This piece moves the mop carriage of a cleaning robot 50 mm out and back. The datum is the drive pinion's axis: 18 teeth, module 0.8, 6.2 mm wide, pitch radius 7.2 mm. A steel rod 6 mm thick runs along the stroke, 9 mm below that axis and 10.5 mm to the side of the pinion's middle. The carriage slides on the same rod. With the mop in, one of its eyes has a face 28.7 mm outboard of the pinion. This piece must bear on that face to bring the mop in, but push outward only through a coil spring, 8 mm across, that lies on the rod further out. A fixed wall, 4 mm inboard of the axis and beside the teeth, can end the outward stroke. The floor is 13.4 mm below the axis. The pinion pushes with 35 N at most, unlubricated. 300,000 a year.

Since it slides on steel and meshes dry, I mould it in acetal.

A sleeve 12 mm long runs on the rod with a bore of 6.2 mm. One end draws the carriage's eye in, and the other pushes the spring, so a wall can press the mop back without turning the motor. The teeth lie 10.5 mm to the side: 35 N x 10.5 mm = 368 N mm, or about 31 N at each end of the sleeve. That is why the sleeve is 12 mm long and no mere ring.

The toothed bar has 24 teeth, enough for 50 mm and two pitches spare at each end. It is 6.4 mm wide and about 5 mm high under the teeth. A groove from below leaves walls near 2 mm, so it cools evenly and stays straight. A nose at its inner end strikes the fixed wall after 50 mm and ends the stroke.

The model, in CadQuery:

```python
"""Rack. Its sleeve runs on the front rod. It draws the carriage in by its eye, but pushes it out only through the cushion spring.

The origin is the robot's centre at floor level, with z up and the outward stroke along -x. The pinion's axis runs along y at x = 82, z = 78.
"""

import math
import cadquery as cq

DRAFT = 1
SEAT, CORE_SLOPE = 2.8, 0.01  # the straight length of a deep hole, and the draft of the rest
RACK_PINION = (18, 0.8)
MOP_SLIDE = 50
BAY_ROOF = 64.5
CARRIAGE_FROM, CARRIAGE_TO, RODS, ROD_Z, ROD_D = -50, 58, (61.5, 100), 69, 6
SLIDER, RACK_Y = (82, 56, 78), 51


def prism(x0, x1, y0, y1, a, b, draft=DRAFT):
    """The rectangle at level a, extruded up to level b and narrowing toward it by the draft."""
    return (
        cq.Workplane("XY", origin=((x0 + x1) / 2, (y0 + y1) / 2, a))
        .rect(x1 - x0, y1 - y0)
        .extrude(b - a, taper=draft)
    )


def seat(y, z, d, a, b, lead=0.3, slope=CORE_SLOPE):
    """A deep hole for a pin along x: drafted from its mouth at a, and straight over the last stretch to b."""
    r = d / 2 + (b - a - SEAT) * slope
    return (
        cq.Workplane("XY", origin=(0, y, z))
        .polyline([(a, 0), (a, r + lead), (a + lead, r), (b - SEAT, d / 2), (b, d / 2), (b, 0)])
        .close()
        .revolve(360, (0, 0), (1, 0))
    )


RACK_PITCH_Z = SLIDER[2] - RACK_PINION[0] * RACK_PINION[1] / 2
CARRIAGE_TOP = BAY_ROOF + 0.1
ROD_EYES, ROD_EYE_T, RACK_LOW = (CARRIAGE_FROM + 2.5, CARRIAGE_TO - 2.5), 4.4, CARRIAGE_TOP + 0.1
RACK_SLEEVE = (ROD_EYES[1] - ROD_EYE_T / 2 - 12, ROD_EYES[1] - ROD_EYE_T / 2)

m = RACK_PINION[1]
pitch, slope = math.pi * m, math.tan(math.radians(20))
start, end = SLIDER[0] - 2 * pitch, SLIDER[0] + MOP_SLIDE + 2.5 * pitch
tooth = [(-pitch / 4 + 0.06 - 1.25 * m * slope, -1.25 * m), (-pitch / 4 + 0.06 + 0.95 * m * slope, 0.95 * m)]
row = [
    (start + (k + 0.5) * pitch + u, RACK_PITCH_Z + v)
    for k in range(int((end - start) / pitch))
    for u, v in tooth + [(-u, v) for u, v in tooth[::-1]]
]
root = RACK_PITCH_Z - 1.25 * m

bar = (
    cq.Workplane("XZ", origin=(0, RACK_Y, 0))
    .polyline([(RACK_SLEEVE[0], RACK_LOW), (RACK_SLEEVE[0] + 0.2, root), *row, (end + 1, root), (end + 1.2, RACK_LOW)])
    .close()
    .extrude(4, both=True)
    .intersect(prism(0, 160, RACK_Y - 3.2, RACK_Y + 3.2, RACK_LOW, 80))
)
result = (
    bar
    .union(prism(*RACK_SLEEVE, RODS[0] - 4.8, RODS[0] + 4.8, RACK_LOW, ROD_Z + 4.8))
    .union(prism(RACK_SLEEVE[0] + 0.5, RACK_SLEEVE[1] - 0.5, RACK_Y + 2, RODS[0] - 4, RACK_LOW, RACK_LOW + 3, 0))
    .union(prism(SLIDER[0] + 4 + MOP_SLIDE, end + 1, RACK_Y - 6.2, RACK_Y - 2, RACK_LOW, root - 0.5))  # its stop
    .cut(prism(RACK_SLEEVE[0] + 2, end - 1, RACK_Y - 1.3, RACK_Y + 1.3, RACK_LOW, root - 2))
    .cut(seat(RODS[0], ROD_Z, ROD_D + 0.2, *RACK_SLEEVE, lead=0.1))
)
```
